- Bracket that hangs a micro servo under a model railway baseboard. 3,000 a year, for a cheap product.
- Datum: the underside of the board, the middle of the servo's length, and the plane where the servo's flanges bear.
- Servo body: 22.8 × 11.8 mm, with a 0.1 mm label on its lower side. Its centre line lies 6.2 mm below the board, and it runs 20 mm back from the flange plane.
- Flanges: 32 mm over both and 1.4 mm thick, with eyes for 2 mm screws 14.1 mm to each side of the middle. One 2 × 8 mm tapping screw is used.
- The lead leaves one end of the body from 12.9 mm behind the flange plane. It is already fitted, and its grommet makes the servo 24.4 mm long.
- Board: two 3 mm wood screws, driven from below.
- Load: up to 0.18 N m about the servo's shaft, which is square to the flange plane.
- Room: 60 mm long and 25 mm deep below the board.

The servo cannot pass straight through a closed window with its grommet on, so the bracket is a U that opens toward the board. The opening is 23.5 × 12.2 mm, which leaves 0.3 mm across the body and its label.

The legs are 8 mm deep. The flange screw reaches 8 − 1.4 = 6.6 mm into a 1.6 mm pilot hole, and the bracket ends well short of the lead. Each leg is 5.5 mm wide, which leaves at least 1.55 mm of plastic beside the pilot.

Two feet, 2 mm thick, carry 3.3 mm holes 44.5 mm apart. The holes stand 5 mm off the legs, which leaves room for screw heads. At 0.18 N m each screw takes 180 / 44.5 = 4 N, and the foot bends at 4 × 5 / 5.3 = 4 MPa.

At 3,000 a year it is printed in PETG, with no mould to pay for. It lies on its front face, so the beads follow the U into the feet and bending does not pull the layers apart.

The model, in FreeCAD:

```python
"""Holder. X = 0 is the middle of the servo's length, and Y runs back from the plane where the flanges bear.
Z runs up from the underside of the bar, so the underside of the board is at Z = 14.2."""

import FreeCAD as App
import Part
from FreeCAD import Vector

OPENING_L, OPENING_H = 23.5, 12
LEG_T, BAR_T, FOOT_T = 5.5, 2, 2
HOLDER_L, HOLDER_D, HOLDER_R = 52, 8, 0.5
OPENING_PLAY = 0.2  # the opening is 12 +0.3/0
HOLDER_H = BAR_T + OPENING_H + OPENING_PLAY
FOOT_HOLE_D, FOOT_HOLE_PITCH = 3.3, 44.5
FLANGE_SCREW_PITCH, FLANGE_PILOT_D = 28.2, 1.6
CASE_W = 11.8
LABEL_T = 0.1
AXIS_Z = BAR_T + LABEL_T + CASE_W / 2

right = [
    (OPENING_L / 2 + LEG_T, 0),
    (OPENING_L / 2 + LEG_T, HOLDER_H - FOOT_T),
    (HOLDER_L / 2, HOLDER_H - FOOT_T),
    (HOLDER_L / 2, HOLDER_H),
    (OPENING_L / 2, HOLDER_H),
    (OPENING_L / 2, BAR_T),
]
left = [(-x, z) for x, z in reversed(right)]
points = [Vector(x, 0, z) for x, z in right + left]
profile = Part.Face(Part.makePolygon(points + points[:1]))
holder = profile.extrude(Vector(0, HOLDER_D, 0))

# All the corners along Y but the two at the bottom of the opening
corners = [
    e for e in holder.Edges
    if abs(e.CenterOfMass.y - HOLDER_D / 2) < 0.01 and abs(e.CenterOfMass.z - BAR_T) > 0.01
]
holder = holder.makeFillet(HOLDER_R, corners)

holes = []
for side in (-1, 1):
    holes.append(Part.makeCylinder(
        FOOT_HOLE_D / 2, FOOT_T + 2,
        Vector(side * FOOT_HOLE_PITCH / 2, HOLDER_D / 2, HOLDER_H - FOOT_T - 1)))
    holes.append(Part.makeCylinder(
        FLANGE_PILOT_D / 2, HOLDER_D + 2,
        Vector(side * FLANGE_SCREW_PITCH / 2, -1, AXIS_Z), Vector(0, 1, 0)))
holder = holder.cut(holes)

result = holder
Part.show(result)
```
